- Presses a welding torch into a saddle on a robot's wrist; comes off to change the torch.
- Datum: the torch axis, and the rear end of the saddle.
- Torch shank: 30 mm across and 46.6 mm long between two larger shoulders.
- Saddle: the other half of the seat, 50 mm wide and 46 mm long. M5 threads, 14 mm deep, at ±19.5 mm across and at 9 and 37 mm along.
- A dowel in the saddle sets the torch's angle.
- If the nozzle is struck, the wrist can push with about 84 N at the tip, 294 mm ahead of the clamp's middle: 25 N m.
- A 3 mm sensor lead passes 31 mm from the torch axis, on this part's side.
- Spatter and heat. 300 a year.

A blow at the nozzle tries to rock the torch in its seat. With the screw rows 28 mm apart, 25 N m puts about 0.9 kN on one pair of M5 screws, which they hold easily if the seat fits. The seat is therefore bored on the mill to the shank's 30 mm.

The block is 6061-T6, 50 × 46 mm to match the saddle, and fits between the torch's shoulders with 0.3 mm at each end. It stops 0.75 mm short of the torch axis. That leaves a gap to the saddle, so the screws squeeze the shank and not the two halves.

Its back is 22 mm from the axis, which leaves 7 mm of metal over the seat and room for the sensor lead. The screw holes run straight through and pass the seat with 1.75 mm of wall. Tumbling rounds the edges.

CAD program (OpenSCAD, mm):

```openscad
// Torch clamp cap.

$fn = 96;
eps = 0.5;

CLEAR_5 = 5.5;  // clearance hole for an M5 screw

BAR_Z = [22, 36];
CLAMP_X = [192, 238];
CLAMP_W = 50;
CLAMP_SLIT = 1.5;
CLAMP_SCREWS = [for (x = [201, 229], y = [-19.5, 19.5]) [x, y]];
TORCH_SHANK = 30;

CLAMP_L = CLAMP_X[1] - CLAMP_X[0];
CLAMP_H = BAR_Z[0];
CLAMP_R = 1.5;

module rectangle(u0, u1, v0, v1, r) {
    offset(r = r) offset(delta = -r)
        translate([u0, v0]) square([u1 - u0, v1 - v0]);
}

module clamp_half() {
    linear_extrude(height = CLAMP_L)
        rectangle(-CLAMP_W / 2, CLAMP_W / 2, CLAMP_SLIT / 2, CLAMP_H, CLAMP_R);
}

module torch_seat() {
    translate([0, 0, -eps])
        cylinder(d = TORCH_SHANK, h = CLAMP_L + 2 * eps);
}

module clamp_screws() {
    for (p = CLAMP_SCREWS)
        translate([p[1], CLAMP_H + eps, p[0] - CLAMP_X[0]])
            rotate([90, 0, 0])
                cylinder(d = CLEAR_5, h = CLAMP_H + 2 * eps);
}

difference() {
    clamp_half();
    torch_seat();
    clamp_screws();
}
```
